Two of the four rotors on a palm-sized quadcopter turn clockwise, seen from above, and this propeller must give each of them about 12 g of thrust at 34,000 rpm for 0.5 mN m of torque. From the motor's top face as datum, a 0.8 mm shaft stands 4.5 mm up, a 2.2 mm nose ends at 0.5 mm, and the housing's lid, with a 3.7 mm hole, ends at 1.1 mm; nothing under the sweep rises above 1.5 mm, and the next rotor's axis is 49.5 mm away. It meets furniture now and then, must go on and come off without glue, and must be told from the opposite-handed propellers on the line, at 400,000 a year.

Thin blades at 34,000 rpm need stiffness, and furniture asks for toughness. Injection-moulded PA6 offers both.

Two blades sweep 38.7 mm, which leaves 10.8 mm to the next rotor if that is the same size. They are widest at 7.5 mm from the axis, where they slope by about 18°, and flatten to about 10° near the tip. The section is a cambered aerofoil, 0.7 mm thick at the widest chord and 0.35 mm at the tip, with 0.25 mm edges.

The 2.7 mm hub starts 1 mm above the motor, so it turns inside the lid's hole with 0.5 mm of clearance and stays off the motor's nose. Its bore has three flats, 0.7 mm across, that grip the 0.8 mm shaft over about 3.2 mm and give way into the corners between them. A cone at the mouth leads the shaft in.

One small pip under each blade marks the clockwise hand.

The model, in CadQuery:

```python
"""Propeller A. Turns clockwise, seen from above.

Z is up, and the hub's underside lies on z = 0, 1 mm above the motor's top face.
POD_TOP, POD_LID, MOTOR_Z and HUB_Z are heights over the floor that the aircraft stands on.
"""

import cadquery as cq

WALL = 1
FIT = 0.1  # play a side between mouldings
POD_TOP = 21.5
SHAFT_OUT = 4.5
POD_LID = POD_TOP - WALL
MOTOR_Z = POD_LID - FIT
HUB_Z = 21.4
HUB_D, HUB_H = 2.7, 4.8
HUB_BORE, HUB_FLATS_D = 0.9, 0.7  # three flats grip the 0.8 shaft and give way into the corners
BLADE_ROWS = [(0.6, 0.8, 3.9, 0.8, 2.5, 1.1), (2.6, 2.1, 3.9, 1.8, 2.1, 0.85), (5, 3.1, 3.8, 2.9, 1.7, 0.7), (7.5, 3.5, 3.7, 3.8, 1.3, 0.7),
              (10, 3.3, 3.6, 3.3, 1.7, 0.7), (12.8, 2.8, 3.6, 2.8, 2.1, 0.65), (15.5, 2.3, 3.5, 2.4, 2.5, 0.65), (17.5, 1.9, 3.4, 2.2, 2.7, 0.6),
              (18.7, 1.4, 3.4, 1.9, 2.8, 0.5), (19.3, 0.4, 3.2, 1.1, 2.9, 0.35)]
BLADE_EDGE = 0.25
BLADE_CAMBER = 0.05  # of the chord
AEROFOIL = [(0, 0), (0.04, 0.55), (0.12, 0.9), (0.3, 1), (0.55, 1), (0.75, 0.85), (0.88, 0.5), (1, 0)]
PIPS = {"A": 1, "B": 2}  # so many under each blade and under its arm tell which propeller goes where
PIP_D, PIP_H, PIP_PITCH = 0.9, 0.22, 1.6
BLADE_PIP = 4.2


def profile(rows):
    """A smooth function through the rows (place, value)."""
    line = cq.Edge.makeSpline([cq.Vector(*row) for row in rows], parameters=[place for place, _ in rows])
    return lambda place: line.positionAt(place, mode="parameter").y


def pip(spot):
    """A small mark that hangs from this place on an underside."""
    return cq.Solid.makeCone(PIP_D / 2 - 0.1, PIP_D / 2, 2 * PIP_H, pnt=spot - cq.Vector(0, 0, PIP_H))


def blade_sections():
    """The blade's rows, filled in evenly."""
    columns = [profile(list(enumerate(column))) for column in zip(*BLADE_ROWS)]
    return [[column(k / 2) for column in columns] for k in range(2 * len(BLADE_ROWS) - 1)]


def camber_line(row):
    """Leading edge, crest and trailing edge of a blade that turns clockwise, as (y, z)."""
    _, ahead, lead_z, behind, trail_z, _ = row
    return (cq.Vector(-ahead, lead_z),
            cq.Vector((behind - ahead) / 2, (lead_z + trail_z) / 2 + BLADE_CAMBER * (ahead + behind)),
            cq.Vector(behind, trail_z))


pips = PIPS["A"]

sections = []
for row in blade_sections():
    camber = cq.Edge.makeThreePointArc(*camber_line(row))
    back, face = (
        [camber.positionAt(at) + cq.Vector(0, way * (BLADE_EDGE + share * (row[-1] - BLADE_EDGE)) / 2) for at, share in AEROFOIL]
        for way in (1, -1)
    )
    section = (
        cq.Workplane("YZ", origin=(row[0], 0, 0))
        .spline(back)
        .lineTo(face[-1].x, face[-1].y)
        .spline(face[::-1])
        .close()
    )
    sections.append(section.val())
blade = cq.Workplane(obj=cq.Solid.makeLoft(sections))

for k in range(pips):
    x = BLADE_PIP + k * PIP_PITCH
    upright = cq.Edge.makeLine(cq.Vector(x, 0, 0), cq.Vector(x, 0, HUB_H))
    underside = min(vertex.Z for vertex in upright.intersect(blade.val()).Vertices())
    blade = blade.union(pip(cq.Vector(x, 0, underside)))

bore_depth = MOTOR_Z + SHAFT_OUT - HUB_Z
bore = (
    cq.Workplane("XY")
    .circle(HUB_BORE / 2)
    .extrude(bore_depth)
    .intersect(cq.Workplane("XY").polygon(3, 2 * HUB_FLATS_D).extrude(bore_depth))
)

propeller = (
    cq.Workplane("XY")
    .circle(HUB_D / 2)
    .extrude(HUB_H)
    .faces(">Z")
    .edges()
    .fillet(0.9)
    .union(blade)
    .union(blade.rotate((0, 0, 0), (0, 0, 1), 180))
    .cut(bore)
    .cut(cq.Solid.makeCone(HUB_BORE / 2 + 0.2, HUB_FLATS_D / 2 - 0.05, 0.35))
)

result = propeller
```
